The case holds motor, gears and axle of a robot's left wheel and swings 25° with them. Datum: pivot axis at the case's open inboard face; x toward the axle, y up, z outboard.

- Axle: x 60, bearing 8 x 16 x 5 at z 12 to 17, load 22 N.
- Motor: Ø32 on the pivot, face z 14, boss Ø6.5, two M2.5 screws at y ±8.5.
- Outer saddle: Ø36.3, z 14.4 to 17.2, round the motor.
- Gear pins: Ø2 at x 14, Ø3 at x 34.4.
- Gears: radii 11.3, 17.2 and 20.6 at x 14, 34.4 and 60, up to z 11.8.
- Cover: on z 0, screws at (14, ±15.6), (45.5, ±18.4).
- Drop stop: met at radius 22, 107° from x; switch: at radius 26.
- Upper stop, when the robot stands on its wheels: a housing rib, met at radius 23.4 round the axle, 94° from x, z -1 to 6.
- Spring: 15 N at radius 28.5, 107° from x, z 0 to 3.

Hair and dust; 150,000 yearly.

Gear centres must hold under load, so the case is moulded in PA6-GF30 rather than a softer unfilled plastic. Its outline is a belt round pivot and axle, with 1.9 mm walls that leave about 0.8 mm round the largest gear.

The motor's can sits in a 3 mm high sleeve. The sleeve's outside, Ø36, is also the trunnion that turns in the saddle, so motor and pivot share one space.

The bearing's seat has six crush ribs, which grip the ring without a tight tolerance on the whole bore.

A fin, 3 mm thick and 14 mm deep, ends the drop and works the switch. A small horn on its tip takes the spring. At the fin's root, 15 N × 10.5 mm over 14 × 3² / 6 mm³ gives about 8 MPa.

Four bosses inside the wall take the cover's screws and stay clear of the gears.

The part in build123d (millimetres):

```python
"""Left arm case."""

import math
from build123d import *

WALL = 2
DRAFT = 1
STEEP = 0.6  # draft of tall walls
PILOT = 2.1
SMALL_PILOT = 1.75
SMALL_BOSS = 4.6
WHEEL_D = 68
DROP = 25
PIVOT_Z = 38.5
WHEEL_STAGES = [(0.5, 12, 44, 0.35), (0.6, 12, 56, 0.35), (0.8, 14, 50, 0.3)]  # module, pinion, wheel, shift
ARM_DEPTH, ARM_NOSE_R, ARM_TAIL_R = 14, 18, 23.2
ARM_SCREWS = [(s, k * t) for k in (1, -1) for s, t in ((14, 15.6), (45.5, 18.4))]
FIN_R, FIN_T, HORN_R = 26, 3, 28.5
SIDES = (1, -1)
G1_S, G2_S, ARM_L = (sum(m * (a + b) / 2 for m, a, b, _ in WHEEL_STAGES[:n]) for n in (1, 2, 3))
ARM_UP = math.degrees(math.asin((WHEEL_D / 2 - PIVOT_Z) / ARM_L))
ARM_DOWN = math.degrees(math.asin((WHEEL_D / 2 - DROP - PIVOT_Z) / ARM_L))
FIN_ANGLE = 90 - (ARM_UP + ARM_DOWN) / 2  # upright at half travel


def sin(a):
    return math.sin(math.radians(a))


def cos(a):
    return math.cos(math.radians(a))


def tan(a):
    return math.tan(math.radians(a))


def rect(x0, x1, y0, y1, r=0):
    with BuildSketch() as sketch:
        with Locations(((x0 + x1) / 2, (y0 + y1) / 2)):
            Rectangle(abs(x1 - x0), abs(y1 - y0))
        if r:
            fillet(sketch.vertices(), r)
    return sketch.face()


def outline(*points):
    """A closed outline through the points; a point in square brackets is the middle of an arc."""
    edges, ring = [], [*points, points[0]]
    for k, (a, b) in enumerate(zip(ring, ring[1:])):
        if isinstance(b, list):
            edges.append(Edge.make_three_point_arc(a, tuple(b), ring[k + 2]))
        elif not isinstance(a, list):
            edges.append(Edge.make_line(a, b))
    face = Face(Wire(edges))
    return face if face.normal_at().Z > 0 else -face


def hull(*circles):
    """The belt round circles (x, y, radius), which are listed anticlockwise."""
    def normal(a, b):
        return math.atan2(b[1] - a[1], b[0] - a[0]) - math.acos((a[2] - b[2]) / math.dist(a[:2], b[:2]))

    points = []
    for before, (x, y, r), after in zip(circles[-1:] + circles, circles, circles[1:] + circles):
        start = normal(before, (x, y, r))
        sweep = (normal((x, y, r), after) - start) % math.tau
        first, middle, last = ((x + r * math.cos(start + sweep * f), y + r * math.sin(start + sweep * f)) for f in (0, 0.5, 1))
        points += [first, list(middle), last]
    return outline(*points)


def straight(face, z0, z1):
    return Solid.extrude(face.moved(Pos(0, 0, z0)), (0, 0, z1 - z0))


def drafted(face, z0, z1, angle=DRAFT):
    """The outline at z0, extruded to z1 and narrowing by the draft angle."""
    solid, way = straight(face, z0, z1), math.copysign(1, z1 - z0)
    walls = [f for f in solid.faces() if abs(f.normal_at().Z) < 0.5]
    return solid.draft(walls, Plane((0, 0, z0), z_dir=(0, 0, way)), angle)


def peg(x, y, d, z0, z1, angle=DRAFT):
    """A round boss or hole of diameter d at z0."""
    plane, height = Plane((x, y, z0), z_dir=(0, 0, z1 - z0)), abs(z1 - z0)
    return Solid.make_cone(d / 2, d / 2 - height * tan(angle), height, plane) if angle else Solid.make_cylinder(d / 2, height, plane)


def bore(x, y, d, z0, z1):
    return peg(x, y, d, z0, z1, 0)


def join(*features):
    add([solid for feature in features for solid in feature.solids()])


def cut(*features):
    add([solid for feature in features for solid in feature.solids()], mode=Mode.SUBTRACT)


def lead_in(x, y, d, z, way):
    """A chamfer at the mouth of a hole that runs from z in the direction way."""
    return Solid.make_cone(d / 2 + 0.3, d / 2 - 0.2, 0.5, Plane((x, y, z), z_dir=(0, 0, way)))


def bearing_seat(x, d, z0, z1):
    """Six straight crush ribs grip the outer ring."""
    ribs = [bore(x + (d / 2 + 0.55) * cos(60 * k + 30), (d / 2 + 0.55) * sin(60 * k + 30), 1.2, z0, z1) for k in range(6)]  # 0.1 tight; a toolmaker brings them to 0.2 after the first shots
    return [peg(x, 0, d + 0.3, z0, z1, STEEP) - ribs, Solid.make_cone(d / 2 + 0.4, d / 2 - 0.2, 1, Plane((x, 0, z0)))]


def pilots(points, z0, z1, d=PILOT):
    return [hole for x, y in points for hole in (bore(x, y, d, z0, z1), lead_in(x, y, d, z0, z1 - z0))]


def fin_outline(r0, r1):
    return rect(r0, r1, -FIN_T / 2, FIN_T / 2).rotate(Axis.Z, FIN_ANGLE)


def arm_outline(grow=0):
    return hull((0, 0, ARM_NOSE_R + grow), (ARM_L, 0, ARM_TAIL_R + grow))


floor = ARM_DEPTH - WALL
with BuildPart() as case:
    # Gear case, motor sleeve that is the outer trunnion, and bearing boss
    join(drafted(arm_outline(0.2), 0, ARM_DEPTH, 0.75), peg(0, 0, 2 * ARM_NOSE_R, ARM_DEPTH, ARM_DEPTH + 3, 0.75), peg(ARM_L, 0, 20, ARM_DEPTH, floor + 6.5),
         peg(G2_S, 0, 6, ARM_DEPTH, ARM_DEPTH + 3.2))
    # The fin ends the drop and works the switch; the spring hooks on its horn
    horn = outline((FIN_R - 1, -1.5), (HORN_R + 2.6, -1.5), (HORN_R + 2.6, 2.3), (HORN_R + 1.2, 2.3), (HORN_R + 0.5, 1), (HORN_R - 0.5, 1), (HORN_R - 1.2, 1.5), (FIN_R - 1, 1.5))
    join(drafted(fin_outline(ARM_NOSE_R - 1.5, FIN_R), 0, ARM_DEPTH, STEEP), straight(horn.rotate(Axis.Z, FIN_ANGLE), 0, 3))
    cut(drafted(arm_outline(-1.7), 0, floor, 0.75), peg(0, 0, 32.5, ARM_DEPTH + 3, ARM_DEPTH))
    join(*[peg(s, t, SMALL_BOSS, 0, floor + 1, -0.75) for s, t in ARM_SCREWS])
    cut(bore(0, 0, 6.6, floor, ARM_DEPTH), *[bore(0, k * 8.5, 2.8, floor, ARM_DEPTH) for k in SIDES],
        bore(G1_S, 0, 2.05, floor, ARM_DEPTH), bore(G2_S, 0, 3.05, floor, ARM_DEPTH + 2.05),
        *bearing_seat(ARM_L, 16, floor, floor + 5), bore(ARM_L, 0, 13.6, floor, floor + 7),  # seat of a bearing 688
        *pilots(ARM_SCREWS, 0, 8, SMALL_PILOT))

result = case.part
```
